This is the foot of a six-axis welding arm, 400 a year, for dusty, wet floors. From the centre of its floor face, z up, it meets M16 anchors at (±149, ±143); the slewing reducer's 132 mm face at z = 137, with six M12 on a 100 mm circle and three 10 mm dowels on 76; a turning seal lip, 332 mm across, at z = 174; and a 164 × 160 mm connector plate at y = 184, centred on z = 90. Inside, nine cables roll round the axis at a radius of 112 mm, an 86 × 44 mm battery board needs a closed box at the +x side, and a sliding end stop works ±19° about −y at a radius of 147 mm, between two buffers 20 mm thick and 50 long that bring up to 25 kN in a crash, while the reducer brings up to about 1,800 N m tilting and 1,500 N m turning. A 6 mm hose from the connector plate greases the reducer from below, through an M8 × 1 elbow on the axis. The floor also takes the cables' clamp, on two M5 screws 12 mm apart at −26° and 130.5 mm out, and their guide drum, on three M5 screws at a radius of 94.5 mm, at −45°, −150° and 105°. A 4 mm gauge blade sets the turning axis's zero in a slot in the top, at the +y side.

A hollow drum with a pedestal inside suits a sand casting, and grey iron gives a stiff foot at little cost. The cables roll in the ring between pedestal and outer wall.

In normal work, tilting is the main load: 1,800 N m over 286 mm pulls 6.3 kN on two anchors. A 20 mm floor leads it there from the pedestal, whose wall is about 14 mm thick at its foot. The pedestal is open below, so the M12 bolts go up into the reducer through 16 mm of iron. The dowel holes are reamed 0.15 mm over size, so that any reducer fits.

A ledge cast inside the wall holds the end stop. Its track is milled 20 mm wide and undercut on the outside, which keeps the slider captive without a screw. Each buffer stands against a milled abutment in its own pocket. The top rim is milled flat for the seal lip, and the battery box opens outward under its own lid.

The part in build123d (millimetres):

```python
"""Base."""

import math
from functools import cache
from typing import NamedTuple
from build123d import *

PITCH = {3: 0.5, 4: 0.7, 5: 0.8, 6: 1, 8: 1.25, 10: 1.5, 12: 1.75}
CLEARANCE = {3: 3.4, 4: 4.5, 5: 5.5, 6: 6.6, 8: 9, 10: 11, 12: 13.5, 16: 18}
STOCK = 3
LEAD = 0.8
BLEND = 8
DOWEL_L = {2.5: 6, 5: 10, 6: 16, 8: 20, 10: 24}
CARRIER_PLAY = 0.15
ZERO_W = 4
ZERO_DEPTH = 3


class Holes(NamedTuple):
    way: str
    level: float
    places: list
    d: float
    depth: float
    tap: int = 0
    thread: float = 0
    sink: tuple = ()
    reamed: bool = False


class Seat(NamedTuple):
    way: str
    level: float
    centre: tuple
    d: float
    depth: float
    lead: float = LEAD


class Flat(NamedTuple):
    way: str
    level: float
    centre: tuple
    size: tuple
    height: float = 2 * STOCK
    corner: float = 0
    turn: float = 0


def tapped(way, level, places, m, thread, through=False, fine=0):
    pitch = fine or PITCH[m]
    return Holes(way, level, places, m - pitch, thread + (0 if through else 3 * pitch), m, thread)


def grease_port(way, level, place, thread, through=False):
    """M8 x 1, for the elbow of the reducer's grease hose."""
    return tapped(way, level, [place], 8, thread, through, 1)


def clear(way, level, places, m, depth, sink=()):
    return Holes(way, level, places, CLEARANCE[m], depth, sink=sink)


def dowelled(way, level, places, d, play=0):
    """Reamed for half of a dowel's length."""
    return Holes(way, level, places, d + play, DOWEL_L[d] / 2 + LEAD, reamed=True)


def zero_slot(way, face, centre, size, depth=ZERO_DEPTH):
    return Flat(way, face - depth if way[0] == "+" else face + depth, centre, size, depth + 1, ZERO_W / 2)


def polar(r, angle, centre=(0, 0)):
    return centre[0] + r * math.cos(math.radians(angle)), centre[1] + r * math.sin(math.radians(angle))


def ring(d, count, start=0, centre=(0, 0)):
    return [polar(d / 2, start + k * 360 / count, centre) for k in range(count)]


def grid(w, h, centre=(0, 0)):
    return [(centre[0] + i * w / 2, centre[1] + j * h / 2) for i, j in ((1, 1), (-1, 1), (-1, -1), (1, -1))]


def slanted(along, across, angle, origin=(0, 0)):
    """A place along and across a line that leaves origin at angle."""
    return polar(across, angle + 90, polar(along, angle, origin))


def paired(d, centre=(0, 0)):
    """A carrier's six bolts: a pair between each two cranks."""
    return [polar(d / 2, a + b, centre) for a in (90, 210, 330) for b in (-15, 15)]


class Motor(NamedTuple):
    square: float
    corner: float
    flange: float
    spigot: float
    spigot_h: float
    circle: float
    bolt: int
    shaft: float
    shaft_l: float
    key: float
    body: float
    stator: float
    brake: float
    cap: float
    length: float
    plug: float


class Cycloidal(NamedTuple):
    flange: float
    flange_t: float
    pilot: float
    back: float
    front: float
    circle: float
    bolt: int
    carrier: float
    out: float
    out_circle: float
    out_bolt: int
    crank_r: float
    pinion: float
    socket: float
    motor_gap: float
    dowel: int
    dowel_circle: float
    motor: Motor


class Connector(NamedTuple):
    flange: tuple
    pitch: tuple
    cut: tuple
    at: tuple


MAIN_MOTOR = Motor(130, 168, 14, 110, 5, 145, 8, 22, 55, 6, 130, 143, 180, 72, 226, 152)
MAIN_GEAR = Cycloidal(183, 22, 150, 22, 40, 168, 8, 132, 48, 100, 12, 33, 13.2, 34, 50, 10, 76, MAIN_MOTOR)
CARRIER_PILOT = 3
SEAL_WASHER = {10: (18, 1.6), 12: (24, 3)}  # outside and thickness; they keep the grease in at the carrier bolts
BUFFER_L = 47
BUFFER_PAD = 3
BUFFER_SCREW_Z = 7
BUFFER_ROOM = 27
BUFFER_CORNER = 4


def buffer_pockets(way, bed, top, seats, sides, length, runout):
    """seats: the middle of each abutment, and the angle at which its buffer stands out from it. Each pocket runs out at its open side."""
    return [Flat(way, bed, slanted(length / 2, -side * runout / 2, angle, seat), (length, BUFFER_ROOM + runout), top - bed, BUFFER_CORNER, angle)
            for side, (seat, angle) in zip(sides, seats)]


def buffer_screws(seats):
    return [polar(BUFFER_SCREW_Z, angle, seat) for seat, angle in seats]


BASE_ROWS = [(z, -a, a, -b, b, f, 0) for z, a, b, f in (
    (-3, 187.2, 176.2, 0.93), (12, 186.8, 175.8, 0.93), (19, 186, 175.5, 0.82), (28, 184.5, 175.2, 0.62), (42, 182, 174.7, 0.4),
    (62, 178.5, 174, 0.2), (90, 174.5, 173, 0.06), (125, 171.8, 171.8, 0), (177, 170.6, 170.6, 0))]
BASE_H = 174
PEDESTAL_H = 140
FLOOR_T = 20  # the floor leads the tilting moment from the pedestal to the anchors
BASE_ROOM = [(80, FLOOR_T, 8), (160.5, FLOOR_T, 8), (164, 180), (0, 180), (0, 143), (71, 143)]
BASE_HOLLOW = [(0, -4), (67, -4), (64, 118, 3), (0, 118)]
PANEL_Y, PANEL_PAD, PANEL_Z = 184, 176, 90
BASE_SOLE = Flat("-Z", 0, (0, 0), (380, 390))
BASE_RIM = Flat("+Z", BASE_H, (0, 0), (350, 390))
PEDESTAL_TOP = Seat("+Z", PEDESTAL_H + STOCK, (0, 0), 150, STOCK, 0)
PEDESTAL_SEAT = Seat("+Z", PEDESTAL_H, (0, 0), MAIN_GEAR.carrier, CARRIER_PILOT)
PEDESTAL_BOLTS = clear("-Z", 118, paired(MAIN_GEAR.out_circle), 12, 19, (SEAL_WASHER[12][0] + 1, 3))
PEDESTAL_DOWELS = dowelled("+Z", PEDESTAL_H - CARRIER_PILOT, ring(MAIN_GEAR.dowel_circle, 3, 90), MAIN_GEAR.dowel, CARRIER_PLAY)
PEDESTAL_DRAIN = grease_port("+Z", PEDESTAL_H - CARRIER_PILOT, (0, 0), 19, True)
GREASE_WAY = Holes("+Y", 76, [(0, 100)], 12, 14)
ANCHOR_PLACES = grid(298, 286)
ANCHOR_SPOTS = [Seat("+Z", 84, place, 32, 60, 0) for place in ANCHOR_PLACES]
ANCHOR_HOLES = clear("+Z", 24, ANCHOR_PLACES, 16, 24)
CLAMP_ANGLES = (-26, -32)
CLAMP_SCREWS = [(130.5, -6), (130.5, 6)]
CLAMP_PLACES = [[slanted(*place, angle) for place in CLAMP_SCREWS] for angle in CLAMP_ANGLES]
CLAMP_HOLES = tapped("+Z", FLOOR_T, CLAMP_PLACES[0], 5, FLOOR_T, True)
DRUM_HOLES = tapped("+Z", FLOOR_T, [polar(94.5, a) for a in (-45, -150, 105)], 5, FLOOR_T, True)
STOP_R, TRACK_AT, TRACK_W, TRACK_Z, TRACK_TOP = 147, -90, 20, 138, 160
STOP_BLOCK = (40, 18)
DOG_LEAD = 16
DOG_FOOT_H = 8
DOG_TRAVEL = DOG_LEAD + 3
POCKET_ANGLE, POCKET_L, UNDERCUT_R = DOG_TRAVEL + DOG_LEAD, 56, STOP_R + BUFFER_ROOM / 2
TRACK_RADII, TRACK_ENDS = (STOP_R - TRACK_W / 2, STOP_R + TRACK_W / 2), (TRACK_AT - POCKET_ANGLE, TRACK_AT + POCKET_ANGLE)
LEDGE, LEDGE_ARC = [(132, 126, 3), (166, 126), (166, TRACK_TOP), (132, TRACK_TOP, 2)], 110
J1_BUFFERS = [(slanted(STOP_R, side * (BUFFER_L + BUFFER_PAD - STOP_BLOCK[0] / 2), TRACK_AT + side * POCKET_ANGLE), TRACK_AT + side * (POCKET_ANGLE - 90)) for side in (1, -1)]
J1_POCKETS = buffer_pockets("+Z", TRACK_Z, TRACK_TOP + STOCK, J1_BUFFERS, (1, -1), POCKET_L, 10)
J1_BUFFER_HOLES = tapped("+Z", TRACK_Z, buffer_screws(J1_BUFFERS), 4, TRACK_Z - LEDGE[0][1], True)
J1_ZERO = zero_slot("+Z", BASE_H, (0, PANEL_Y - 2), (ZERO_W, 20))  # a gauge blade enters it and a slot in the turning part above, when that part stands at -90 degrees
PANEL_FACE = Flat("+Y", PANEL_Y, (0, BASE_H / 2), (PANEL_PAD + 4, BASE_H + 12), 8)
PANEL_WINDOW = Flat("+Y", 144, (0, PANEL_Z + 5), (126, 130), 50, 11)
PANEL_SCREWS = tapped("+Y", PANEL_Y, [(x, PANEL_Z + z) for x in (-74, 74) for z in (-73, 0, 73)], 5, 11)
POWER_SOCKET = Connector((140, 43), (130, 32), (108, 36), (0, -38))  # Han 24B bulkhead housing
SIGNAL_SOCKET = Connector((93, 43), (83, 32), (66, 36), (0, 24))  # Han 10B bulkhead housing
SOCKETS = POWER_SOCKET, SIGNAL_SOCKET
SOCKET_PLACES = [place for socket in SOCKETS for place in grid(*socket.pitch, socket.at)]
SCREW_RELIEFS = Holes("+Y", PANEL_Y, [(-x, PANEL_Z + z) for x, z in SOCKET_PLACES if abs(x) > PANEL_WINDOW.size[0] / 2 - 3], 7, 4)
BOARD_PITCH = (78, 36)
BOARD_Z = 101
BATTERY_AT = (0, 98)
BATTERY_LID = (72, 112)
BATTERY_LID_X = 165
BATTERY_BOSS, BATTERY_BOSS_TOP = ((36, 88), (149, 0), 6), 160
BATTERY_RECESS = Flat("+X", BATTERY_LID_X, BATTERY_AT, (BATTERY_LID[0] + 2, BATTERY_LID[1] + 2), 19, 8.5)
BATTERY_BOX = Flat("+X", 140, BATTERY_AT, (50, 98), 25, 8.5)
BATTERY_LID_HOLES = tapped("+X", BATTERY_LID_X, grid(61, 70, BATTERY_AT), 4, 10)
BOARD_HOLES = tapped("+X", BATTERY_BOX.level, grid(*BOARD_PITCH[::-1], (0, BOARD_Z)), 3, 9, True)
BATTERY_WAY = Holes("+X", BATTERY_BOX.level, [(0, 54)], 8, 11)
WAYS = {"+X": Vector(1, 0, 0), "-X": Vector(-1, 0, 0), "+Y": Vector(0, 1, 0), "-Y": Vector(0, -1, 0), "+Z": Vector(0, 0, 1), "-Z": Vector(0, 0, -1)}


def spot(way, level, place):
    u, v = place
    return Vector({"X": (level, u, v), "Y": (u, level, v), "Z": (u, v, level)}[way[-1]])


def facing(way, level, place=(0, 0), clock=0):
    """The place on a face whose z looks along way; clock turns its x from the first of the face's coordinates to the second."""
    return Plane(spot(way, level, place), spot(way, 0, polar(1, clock)), WAYS[way]).location


def outline(corners, to_space, inset=0):
    """A closed outline through corners (u, v) or (u, v, radius), moved in by inset."""
    points = [complex(*c[:2]) for c in corners]
    sense = math.copysign(1, sum((a.conjugate() * b).imag for a, b in zip(points, points[1:] + points[:1])))
    runs = []
    for k, corner in enumerate(corners):
        a, b = points[k] - points[k - 1], points[(k + 1) % len(points)] - points[k]
        a, b = a / abs(a), b / abs(b)
        turn = math.atan2((b / a).imag, (b / a).real)
        tip = points[k] + inset * sense * 1j * (a + b) / (1 + math.cos(turn))
        r = max(corner[2] - inset * sense * math.copysign(1, turn), 0.5) if len(corner) > 2 else 0
        reach = r * math.tan(abs(turn) / 2)
        crest = tip + (b - a) / abs(b - a) * r * (1 / math.cos(turn / 2) - 1) if r else tip
        runs.append([to_space((p.real, p.imag)) for p in (tip - a * reach, crest, tip + b * reach)])
    edges = []
    for before, run in zip(runs[-1:] + runs, runs):
        if (run[0] - before[2]).length > 1e-6:
            edges.append(Edge.make_line(before[2], run[0]))
        if (run[2] - run[0]).length > 1e-6:
            edges.append(Edge.make_three_point_arc(*run))
    return Face(Wire(edges))


def sketch(way, level, corners, inset=0):
    return outline(corners, lambda place: spot(way, level, place), inset)


def oblong(size, centre=(0, 0), corner=0, turn=0):
    places = [slanted(*p, turn, centre) for p in grid(*size)] if turn else grid(*size, centre)
    return [(*p, corner) if corner else p for p in places]


def prism(way, level, corners, height, mode=Mode.ADD, taper=0, inset=0):
    face = sketch(way, level, corners, inset)
    face = face if face.normal_at().dot(WAYS[way]) > 0 else -face
    return extrude(face, height, taper=taper, mode=mode)


def spin(profile, axis="Z", centre=(0, 0), mode=Mode.ADD):
    """Revolves a profile of (radius, level) about an axis through centre."""
    face = outline(profile, lambda p: spot(axis, p[1], (centre[0] + p[0], centre[1])))
    return revolve(face, Axis(spot(axis, 0, centre), WAYS["+" + axis]), mode=mode)


def sector(profile, start, end, mode=Mode.ADD):
    """Revolves a profile of (radius, level) about z, from one angle to another."""
    return revolve(outline(profile, lambda p: spot("Z", p[1], polar(p[0], start))), Axis.Z, end - start, mode=mode)


def band(r0, r1, z0, z1):
    return [(r0, z0), (r1, z0), (r1, z1), (r0, z1)]


def machine(*features):
    """Cuts flats, seats and holes."""
    for f in features:
        if isinstance(f, Flat):
            prism(f.way, f.level, oblong(f.size, f.centre, f.corner, f.turn), f.height, Mode.SUBTRACT)
            continue
        if isinstance(f, Seat):
            r, places = f.d / 2, [f.centre]
            shape = [(0, 0.5), (r + f.lead, 0.5), *([(r + f.lead, 0), (r, -f.lead)] if f.lead else []), (r, -f.depth), (0, -f.depth)]
        else:
            places, top = f.places, -f.sink[1] if f.sink else 0
            steps = [*([(f.sink[0], 8, top)] if f.sink else []), *([(f.tap, top, -f.thread)] if f.tap else [])]
            if not f.tap or f.depth > f.thread:
                steps.append((f.d, -f.thread or top, -f.depth))
            shape = [(0, steps[0][1]), *((d / 2, z) for d, *ends in steps for z in ends), (0, steps[-1][2])]
        cutter = Solid.revolve(outline(shape, lambda p: Vector(p[0], 0, p[1])), 360, Axis.Z)
        with Locations(*(facing(f.way, f.level, place) for place in places)):
            add(cutter, mode=Mode.SUBTRACT)


def quarters(axis, row, lean):
    """The four curves of a row's section; both sides lean in from y = 0 by the draft."""
    level, u0, u1, y0, y1, full, crown = row
    a, b, c = 0.331 + 0.669 * full, 0.866 + 0.134 * full, 0.631 + 0.369 * full
    poles = [(1, 0), (1, a), (b, c), (c, b), (a, 1), (0, 1)]
    curves = []
    for u, y, step in ((u1, y1, 1), (u0, y1, -1), (u0, y0, 1), (u1, y0, -1)):
        points = [(crown + p * (u - crown - math.copysign(lean * q * abs(y), u - crown)), q * y) for p, q in poles[::step]]
        curves.append(Edge.make_bezier(*(Vector(level, v, w) if axis == "X" else Vector(w, v, level) for w, v in points)))
    return curves


def even(rows, count):
    """Rows at even steps, on curves that pass through the given ones and never overshoot them."""
    steps = [math.hypot(b[0] - a[0], max(abs(v - u) for u, v in zip(a[1:5], b[1:5])), 60 * (b[5] - a[5])) for a, b in zip(rows, rows[1:])]
    rates = [[(v - u) / h for u, v in zip(a, b)] for a, b, h in zip(rows, rows[1:], steps)]
    slopes = [rates[0], *([2 * p * q / (p + q) if p * q > 0 else 0 for p, q in zip(a, b)] for a, b in zip(rates, rates[1:])), rates[-1]]
    for i in range(count):
        s, k = i * sum(steps) / (count - 1), 0
        while k < len(steps) - 1 and s > steps[k]:
            s, k = s - steps[k], k + 1
        t, h = s / steps[k], steps[k]
        yield [(1 + 2 * t) * (1 - t) ** 2 * a + t * (1 - t) ** 2 * h * p + t * t * (3 - 2 * t) * b + t * t * (t - 1) * h * q
               for a, b, p, q in zip(rows[k], rows[k + 1], slopes[k], slopes[k + 1])]


def body(axis, rows, angle=1.2, count=16, nose=0):
    """A smooth solid through rows; nose closes the first row with a half turn about y, toward that side."""
    lean = math.tan(math.radians(angle))
    solid = Solid.make_loft([Wire(quarters(axis, row, lean)) for row in even(rows, count)])
    if not nose:
        return solid
    first, *_, last = quarters(axis, rows[0], lean)
    half = Face(Wire([last, first, Edge.make_line(first @ 1, last @ 0)]))
    return solid.fuse(Solid.revolve(half, 180, Axis((rows[0][0], 0, 0), (0, nose, 0))))


@cache
def base_casting():
    with BuildPart() as part:
        add(body("Z", BASE_ROWS, 0, 22))
        prism("+Z", -STOCK, oblong((PANEL_PAD, 60), (0, PANEL_Y - 24), 9), BASE_H + 2 * STOCK, taper=1.2)
        fillet(part.edges(Select.NEW), BLEND)
        spin(BASE_ROOM, mode=Mode.SUBTRACT)
        prism("+Z", FLOOR_T - 1, oblong(*BATTERY_BOSS), BATTERY_BOSS_TOP + 1 - FLOOR_T, taper=1.2)
        fillet(part.edges(Select.NEW), 3)
        sector(LEDGE, TRACK_AT - LEDGE_ARC / 2, TRACK_AT + LEDGE_ARC / 2)
        fillet(part.edges(Select.NEW), 3)
        spin(BASE_HOLLOW, mode=Mode.SUBTRACT)
    return part.part


with BuildPart() as part:
    add(base_casting())
    machine(BASE_SOLE, BASE_RIM, PEDESTAL_TOP, PEDESTAL_SEAT, PEDESTAL_BOLTS, PEDESTAL_DOWELS, PEDESTAL_DRAIN)
    machine(*ANCHOR_SPOTS, ANCHOR_HOLES, CLAMP_HOLES, DRUM_HOLES, J1_ZERO)
    sector(band(*TRACK_RADII, TRACK_Z, BASE_H), *TRACK_ENDS, Mode.SUBTRACT)
    sector(band(STOP_R, UNDERCUT_R, TRACK_Z, TRACK_Z + DOG_FOOT_H), *TRACK_ENDS, Mode.SUBTRACT)
    machine(*J1_POCKETS, J1_BUFFER_HOLES)
    machine(BATTERY_RECESS, BATTERY_BOX, BATTERY_LID_HOLES, BOARD_HOLES, BATTERY_WAY)
    machine(PANEL_FACE, SCREW_RELIEFS, PANEL_WINDOW, PANEL_SCREWS, GREASE_WAY)

result = part.part
```
